This pin carries a crank between two housing halves. Distances are from the front face of the crank's hub; plus is rearward.

- Hub: 5 mm long, bore 4 H7 with a 0.3 mm lead-in in front. The pin goes in from the front, must stop at a fixed depth and turns with the crank.
- Bushes: two, PTFE-lined, bore 4.03 mm, from −4.65 to −0.65 mm and from +5.05 to +9.05 mm. Their 9 mm flanges face the hub.
- The front flange needs a smooth face to run against, with about 0.2 mm of end play in all.
- Load: 470 N on the rear bush and about 235 N on the front one, with a swing of 46°.
- 250,000 cycles without regreasing. 800 a year.

A lined bush wants a hard, ground shaft, so the pin is turned from 100Cr6, hardened and ground. Both journals are 4.00 mm across and 4 mm long, matching the bushes.

The middle is ground to 4.028 mm, which keeps it tight in every hole within the H7 tolerance. The rear journal passes through the hub first, and a cone 0.3 mm long then leads the press fit in behind it.

A collar 7 mm across and 0.5 mm thick does two jobs. It stops the pin at its depth, and it is the thrust face for the front flange. Hub and collar together measure 5.5 mm between flanges 5.7 mm apart, which gives the 0.2 mm of end play. Its 0.15 mm root radius fits inside the hub's lead-in.

At the hub's rear face the pin bends at 470 × 2.05/6.28 = 153 MPa.

CAD program (FreeCAD, mm):

```python
"""Pivot pin."""

import FreeCAD as App
import Part
from FreeCAD import Vector

EDGE = 0.2
LEAD_IN = 0.3
PIVOT_BUSH_L = 4
HUB_L = 5
SEAT_D, SEAT_PRESS = 4, 0.028  # h6 pins in H7 seats, tight at every size within their tolerances
THRUST_D = 7
COLLAR_T = 0.5
COLLAR_ROOT = 0.15
TIGHT = SEAT_D + SEAT_PRESS
PIVOT_PIN_STEPS = [(SEAT_D, PIVOT_BUSH_L)], (THRUST_D, COLLAR_T), [(TIGHT, HUB_L), (SEAT_D, PIVOT_BUSH_L)]


def collar_pin(before, collar, behind):
    """Origin on the face of the collar that stops on the crank."""
    (tight, seat_l), (journal_d, journal_l) = behind
    bottom = z = -sum(length for _, length in (*before, collar))
    top = seat_l + journal_l
    solids = []
    for diameter, length in (*before, collar, (tight, seat_l)):
        solids.append(Part.makeCylinder(diameter / 2, length, Vector(0, 0, z)))
        z += length
    # Where a journal goes through the seat first, a cone leads the press fit in behind it
    solids.append(Part.makeCone(tight / 2, journal_d / 2, LEAD_IN, Vector(0, 0, seat_l)))
    solids.append(Part.makeCylinder(journal_d / 2, journal_l - LEAD_IN, Vector(0, 0, seat_l + LEAD_IN)))
    pin = solids[0].multiFuse(solids[1:]).removeSplitter()

    def rings(shape, heights):
        return [e for e in shape.Edges if isinstance(e.Curve, Part.Circle)
                and any(abs(e.CenterOfMass.z - h) < 1e-4 for h in heights)]

    pin = pin.makeChamfer(EDGE, rings(pin, (bottom, top)))
    roots = [e for e in rings(pin, (-collar[1], 0)) if e.Curve.Radius < collar[0] / 2 - 1e-4]
    pin = pin.makeFillet(COLLAR_ROOT, roots)
    return pin


result = collar_pin(*PIVOT_PIN_STEPS)
Part.show(result)
```
